A 316L stem, 13.9 mm in diameter, slides 31 mm in and out of a vacuum valve through a 304 neck. Please design the bearing that guides it there.

The neck has an 18 mm bore, 19 mm long. At its inner end the bore opens into a cavity where links swing, so nothing may project there. At its outer end is a flat face inside a bellows of 26 mm inner diameter. A 2 mm hole in that face, 11.5 mm from the axis, pumps out the bellows and must stay open. The bellows is never shorter than 16 mm.

The piston pushes with up to 2,180 N. The links lean by 3.4 in 28, which puts 265 N across the stem's end; with the lever to the piston, the bearing sees about 440 N.

It runs in vacuum without any lubricant, for 40,000 cycles between services, and is baked at 200 °C. We need 1,000 a year.

Stainless sliding dry on stainless would gall, so the stem runs in phosphor bronze. It contains no zinc to evaporate in the bake.

The bush is turned, with a 14 mm bore that gives the stem 0.1 mm of play. The outside is 18.04 mm over a straight knurl, a press fit in the neck. Even if the bore closes by the full 0.04 mm of interference, the stem stays free.

The body is 18 mm long and ends 1 mm short of the link cavity. With the collar, the bearing length is 19.5 mm, and the mean pressure is 440 / (14 × 19.5) = 1.6 MPa, low enough for dry running.

The collar, 20 mm across and 1.5 mm thick, stops the bush at the right depth when it is pressed in from the bellows side. Its edge stays 0.5 mm clear of the pumping hole. A 0.5 mm chamfer leads the other end into the bore.

The model, in OpenSCAD:

```openscad
// Stem bush. The straight knurl that keeps it in the neck through bake-out is drawn as a plain cylinder.

$fn = 96;

EDGE = 0.5;
TIGHT = 0.04;
STEM_D = 14;
BUSH_D = 18;
BUSH_L = 18;
BUSH_COLLAR = 20;
BUSH_COLLAR_T = 1.5;

module bush() {
    bore_r = STEM_D / 2;
    body_r = (BUSH_D + TIGHT) / 2;
    collar_r = BUSH_COLLAR / 2;
    top = BUSH_L + BUSH_COLLAR_T;

    rotate_extrude()
        polygon([
            [bore_r, 0],
            [body_r - EDGE, 0],
            [body_r, EDGE],
            [body_r, BUSH_L],
            [collar_r, BUSH_L],
            [collar_r, top],
            [bore_r, top]
        ]);
}

bush();
```
